On each fingertip of a therapy glove, a thin rod has to be coupled to the digit so that it can push and pull it. Design the piece that takes the rod's end. 750 a year, all alike.

Datum: the glove cloth over the nail, x toward the knuckle, z up. The rod ends in a 3.2 mm ball with its centre at x = 10, z = 4.1; from 1.3 mm behind the centre its shank is 1.9 mm across. In use the rod swings from 16 degrees above the cloth to 84 below it, the latter on a closed thumb. It carries up to 41 N and must not come out in that range, yet a therapist must be able to unhook it by hand.

Under the 0.5 mm cloth lies a 1.2 mm nylon shell with 2.6 mm holes at x = -8 and 0, opened to 3.8 mm underneath. The fingertip is 17 mm wide and ends at x = -19; a cloth channel for the rod starts at x = 19.

The ball must be free to swing, locked in use and removable by hand. A 3.4 mm keyhole runs right across the head, with a 2.1 mm throat rising at 35 degrees. The ball slides in from the side while the rod is held up at that angle. In use the rod rises only 16 degrees, so the shank can't line up with the throat. A slit of about 2.3 mm through the lower jaw lets the rod swing down.

Two 2.4 mm pegs pass the cloth and shell and are staked into the 3.8 mm recesses. With the rod 84 degrees down, its push lifts the heel about the nose and pulls the rear peg with 41 x 23.8 / 13.5 = 72 N, or 16 MPa on 4.5 mm2.

PA6 is tough and can be staked with heat. Moulding suits 750 a year of a shape with a cross hole, which side slides form; the outer faces have 1.5 degrees of draft. The body is 27 x 10 x 7 mm, with a round nose and a rib that rises to the head.

CAD program (CadQuery, mm):

```python
"""Clip. Two pegs pass the cloth and are staked in the thimble, the nylon shell under it. The rear one takes the rod's prying: 72 N, 16 MPa at the full push. They are drawn staked; with staked = False they are straight and longer, as moulded."""

import math
import cadquery as cq

LYCRA = 0.5
THIMBLE_WALL = 1.2
DRAFT = 1.5
CLIP_L, CLIP_W, CLIP_H, CLIP_BASE, CLIP_HEAD, CLIP_RIB = 27, 10, 7, 1.8, 7.5, 2.8
CLIP_JAW, CLIP_STEP, CLIP_BLEND = 6, 4.8, 1.8  # the upper jaw's length, the lower jaw's height, the radius from rib to head
CLIP_MARK = (8.5, 2.2, 2, 0.15)  # the round mark on the head: x, y, diameter, depth
PEGS_X = (-8, 0)
PEG_D = 2.4
PEG_HEAD = 3.8
PIN_X = 10
PIN_Z = 4.1
KEYHOLE, THROAT, THROAT_RISE, SLIT = 3.4, 2.1, 35, 2.1
NAIL_Z = -LYCRA - THIMBLE_WALL  # the thimble's underside, from the clip's base


def keyhole_cutter():
    """The ball's seat. It slides in from the side with its rod raised into the throat, and is locked once the rod lies down.
    In use the rod rises about 16 degrees at most, with the digit open."""
    seat = cq.Workplane("XZ", origin=(PIN_X, 0, PIN_Z))
    throat = (
        seat.transformed(rotate=(0, 0, THROAT_RISE))
        .center(CLIP_HEAD / 2, 0)
        .rect(CLIP_HEAD, THROAT)
        .extrude(CLIP_W, both=True)
    )
    return seat.circle(KEYHOLE / 2).extrude(CLIP_W, both=True).union(throat)


def clip_blank():
    rear, lean = CLIP_L / 2, math.tan(math.radians(DRAFT))
    front = rear - CLIP_HEAD - 0.15  # of the head

    sections = [
        cq.Sketch()
        .rect(CLIP_JAW - 2 * lean * z, CLIP_W - 0.3 - 2 * lean * z)
        .vertices()
        .fillet(2 - lean * z)
        .moved(cq.Location((front + CLIP_JAW / 2, 0, z)))
        for z in (0.3, CLIP_H)
    ]
    head = cq.Workplane().placeSketch(*sections).loft(ruled=True).faces(">Z").edges().fillet(0.7)

    # the lower jaw stands out behind the upper
    jaw_l = CLIP_HEAD - CLIP_JAW / 2
    sections = [
        cq.Sketch()
        .rect(jaw_l, CLIP_W - 0.3 - 2 * lean * z)
        .vertices(">X")
        .fillet(2 - lean * z)
        .moved(cq.Location((front + CLIP_HEAD - lean * z - jaw_l / 2, 0, z)))
        for z in (0.3, CLIP_STEP)
    ]
    head = head.union(cq.Workplane().placeSketch(*sections).loft(ruled=True))

    # the rib blends into the head
    x, y = front + 0.1 - CLIP_BLEND, (CLIP_RIB + 2 * CLIP_BLEND - 0.5) / 2
    sections = [
        cq.Sketch()
        .push([(front + 1 - (CLIP_BLEND + 0.5) / 2, 0)])
        .rect(CLIP_BLEND + 0.5, CLIP_RIB + 2 * CLIP_BLEND - 1)
        .push([(x, -y), (x, y)])
        .circle(CLIP_BLEND + lean * z, mode="s")
        .moved(cq.Location((0, 0, z)))
        for z in (0.5, CLIP_H - 1.1)
    ]
    head = head.union(cq.Workplane().placeSketch(*sections).loft(ruled=True))

    plan = (
        cq.Sketch()
        .rect(CLIP_L, CLIP_W)
        .vertices("<X")
        .fillet(CLIP_W / 2 - 0.3)
        .reset()
        .vertices(">X")
        .fillet(1.6)
    )
    clip = (
        cq.Workplane()
        .placeSketch(plan)
        .extrude(CLIP_BASE, taper=DRAFT)
        .faces(">Z")
        .edges()
        .fillet(0.8)
        .union(head)
    )

    # the rib climbs from the nose to the head
    sections = []
    for x, foot, top, blend in (
        (1.6 - rear, 1.1, 1.7, 0.2),
        (3 - rear, 1.7, 2.4, 0.3),
        (rear - CLIP_HEAD + 1.2, 1.7, CLIP_H - 0.05, 0.9),
    ):
        side = [
            (CLIP_RIB / 2 + blend + 0.1, 0.5),
            (CLIP_RIB / 2 + blend + 0.1, foot),
            (CLIP_RIB / 2, foot),
            (CLIP_RIB / 2 - 2 * lean * (top - foot), top),
        ]
        reach = CLIP_RIB / 2 + 0.01
        sections.append(
            cq.Sketch()
            .polygon([*side, *((-y, z) for y, z in side[::-1]), side[0]])
            .vertices(cq.selectors.BoxSelector((-reach, 0, -1), (reach, CLIP_H + 1, 1)))
            .fillet(blend)
            .moved(cq.Location((0, 0, x)))
        )
    clip = clip.union(cq.Workplane("YZ").placeSketch(*sections).loft(ruled=True))

    # the head blends into the base
    sections = [
        cq.Sketch()
        .rect(4, CLIP_W - 2)
        .vertices()
        .fillet(1.4)
        .moved(cq.Location((front - ahead + 2, 0, z)))
        .reset()
        .faces()
        .val()
        .outerWire()
        for z, ahead in ((CLIP_BASE - 0.1, 1.6), (CLIP_BASE + 0.5, 0.5), (CLIP_BASE + 2, -0.2))
    ]
    clip = clip.union(cq.Workplane(obj=cq.Solid.makeLoft(sections)))

    # the rod swings down through the lower jaw
    slit = cq.Workplane(origin=(PIN_X + 2, 0, 0)).rect(6, SLIT + 0.2).extrude(CLIP_STEP, taper=1)
    mark = cq.Workplane(origin=(*CLIP_MARK[:2], CLIP_H)).circle(CLIP_MARK[2] / 2).extrude(-CLIP_MARK[3])
    return clip.cut(slit).cut(mark)


staked = True

sunk = (PEG_HEAD - PEG_D) / 2
pegs = cq.Workplane(origin=(0, 0, NAIL_Z)).pushPoints([(x, 0) for x in PEGS_X])
shanks = pegs.circle(PEG_D / 2).extrude(-NAIL_Z)
if staked:
    ends = pegs.circle(PEG_HEAD / 2).extrude(sunk, taper=45)
else:
    ends = pegs.circle(PEG_D / 2).extrude(-sunk * ((PEG_HEAD / PEG_D) ** 2 + PEG_HEAD / PEG_D - 2) / 3)

result = clip_blank().cut(keyhole_cutter()).union(shanks).union(ends)
```
